Round ears stand on both sides of a toy robot's head and are fixed for good, with no loose fasteners.

- The head's wall is flat steel, 0.25 mm thick and open to tools from inside while the ear is fitted.
- Measured from the ear's centre, the wall has two slots at 5.53 mm, on opposite sides. Each is 0.55 mm wide in the direction of the centre and 2.5 mm long across it.
- The wall is free and flat within 8 mm of the centre.
- The ear may stand up to 4 mm out.
- Someone may lift the whole robot by its ears: 1 N, shared by two.
- Children handle it, so the outside has no exposed edge.
- Dry rooms. 40,000 a year, two for each robot.

A drawn cup shows only a rounded face, because its raw rim sits against the head. I make it from 0.25 mm DC01 steel, 11.4 mm across and 2.9 mm high, with the outer edge rounded to 1.2 mm, and paint it.

The slots fix the diameter: the tabs continue the cup's wall straight down, so the wall has to stand over them. There are two tabs, 2.2 mm wide, left standing when the rim is trimmed. They pass through the head and fold inward behind it.

They lie only 0.7 mm on the inside. Tab length has to be drawn as extra cup height all round and then mostly trimmed away; here that is about 1.3 mm. The blank is then some 17.5 mm across, about 1.5 times the cup, which one draw can do. At half a newton an ear, short tabs are enough.

CAD program (CadQuery, mm):

```python
"""Ear."""

import cadquery as cq

tin = 0.25
fold_r = 0.2  # inside radius of tabs and flaps
cup_edge = 1.2
ear_d = 11.4
ear_h = 2.9
ear_tab_w = 2.2
ear_tab_l = 0.7
key_play = 0.05


def tab(y, through, width, length, r=fold_r, t=tin):
    """A tab that passes a sheet `through` thick: folded down on it."""
    corner = min(width / 3, length / 2)
    bend_z = r - through
    return (
        cq.Workplane("YZ", origin=(-width / 2, y, 0))
        .moveTo(0, 0)
        .lineTo(t, 0)
        .lineTo(t, bend_z)
        .tangentArcPoint((-r, bend_z - r - t), relative=False)
        .lineTo(-r - length, bend_z - r - t)
        .lineTo(-r - length, bend_z - r)
        .lineTo(-r, bend_z - r)
        .tangentArcPoint((0, bend_z), relative=False)
        .close()
        .extrude(width)
        .edges("|Z")
        .edges("<Y")
        .fillet(corner)
    )


def cup_form(d, height, edge_r, under=0.0, past=0.0):
    """A round cup, rim on z = 0."""
    return (
        cq.Workplane("XY", origin=(0, 0, -past))
        .circle(d / 2 - under)
        .extrude(height + past - under)
        .faces(">Z")
        .edges()
        .fillet(edge_r - under)
    )


ear_tab = tab(ear_d / 2 - tin - key_play, tin, ear_tab_w, ear_tab_l)

ear = (
    cup_form(ear_d, ear_h, cup_edge)
    .cut(cup_form(ear_d, ear_h, cup_edge, tin, 1))
    .union(ear_tab)
    .union(ear_tab.mirror("XZ"))
)

result = ear
```
